When a washer's gun shuts, a ball lifts off its seat in the pump, and this part carries the movement out to a stop switch. z runs inward from the pump's outer face.

- Ball: 3.5 mm, on a 2.4 mm seat edge at z = 30.3. It must be free to centre itself.
- Spring: presses inward through a washer (9 mm outside, 3.2 mm bore) whose inner face is at z = 19.3, with 82 N at rest and 117 N when open.
- Guide: 4.5 mm bore from z = 19.8 to 24, with a lead-in up to its face at z = 24.5; beyond that, a 6.8 mm bore.
- Travel: 2 mm outward, stopped by the guide's face.
- Outer end: level with the face at rest, passing a 3.2 mm hole.
- Water up to 0.8 MPa on the ball's side, dry on the other.
- One per pump, 100,000 a year.

The part is round throughout and sits in water, so it is turned from free-cutting stainless steel 303.

From outside inward it grows in two steps. A 3 mm rod passes the washer and reaches the switch. At z = 19.3 it steps to a 4.46 mm stem, and this shoulder takes the spring: 117 N on about 7.6 mm² is 15 MPa. At z = 26.5 the stem steps to a 6 mm head. That shoulder meets the guide's face after exactly 2 mm, so the travel doesn't depend on the spring's setting.

A 2.9 mm groove in the stem leaves 0.8 mm for a 1 mm O-ring, squeezed by 20%. Over the whole travel the groove lies between z = 20.5 and 23.9, always in the straight part of the bore.

The ball sits in a 3.7 mm pocket, 0.2 mm wider than itself. The flat floor pushes it, and the seat alone centres it.

The part in CadQuery (millimetres):

```python
"""Unloader piston."""

from math import sqrt
import cadquery as cq

LEAD = 0.4  # by which the chamfer narrows the rod's outer end, in diameter
TRAVEL = 2
PISTON_PLAY = 0.04
GUIDE_WALL = (19.8, 24.5)
SEAT_Z = 30.3
ROD_D = 3
STEM_D = 4.5
PISTON_D = 6
BALL_D = 3.5
BALL_SEAT = 2.4
BALL_Z = SEAT_Z - sqrt(BALL_D**2 - BALL_SEAT**2) / 2
BALL_POCKET, PISTON_END, WASHER_Z, WASHER_T = BALL_D + 0.2, 29, 18.5, 0.8  # the ball floats in its pocket and finds its seat
PISTON = [(ROD_D - LEAD, 0), (ROD_D, LEAD / 2), *[(d, WASHER_Z + WASHER_T) for d in (ROD_D, STEM_D - PISTON_PLAY)],
          *[(d, GUIDE_WALL[1] + TRAVEL) for d in (STEM_D - PISTON_PLAY, PISTON_D)], (PISTON_D, PISTON_END)]
PISTON_GROOVE = (STEM_D - 1.6, 22.5, 23.9)

piston = (
    cq.Workplane("XZ")
    .polyline([(0, 0), *[(d / 2, z) for d, z in PISTON], (0, PISTON_END)])
    .close()
    .revolve(360, (0, 0, 0), (0, 1, 0))
)

groove_d, groove_start, groove_end = PISTON_GROOVE
groove = (
    cq.Workplane("XY", origin=(0, 0, groove_start))
    .circle(PISTON_D / 2)
    .circle(groove_d / 2)
    .extrude(groove_end - groove_start)
)
ball_pocket = (
    cq.Workplane("XY", origin=(0, 0, BALL_Z - BALL_D / 2))
    .circle(BALL_POCKET / 2)
    .extrude(PISTON_END - (BALL_Z - BALL_D / 2))
)

result = piston.cut(groove).cut(ball_pocket)
```
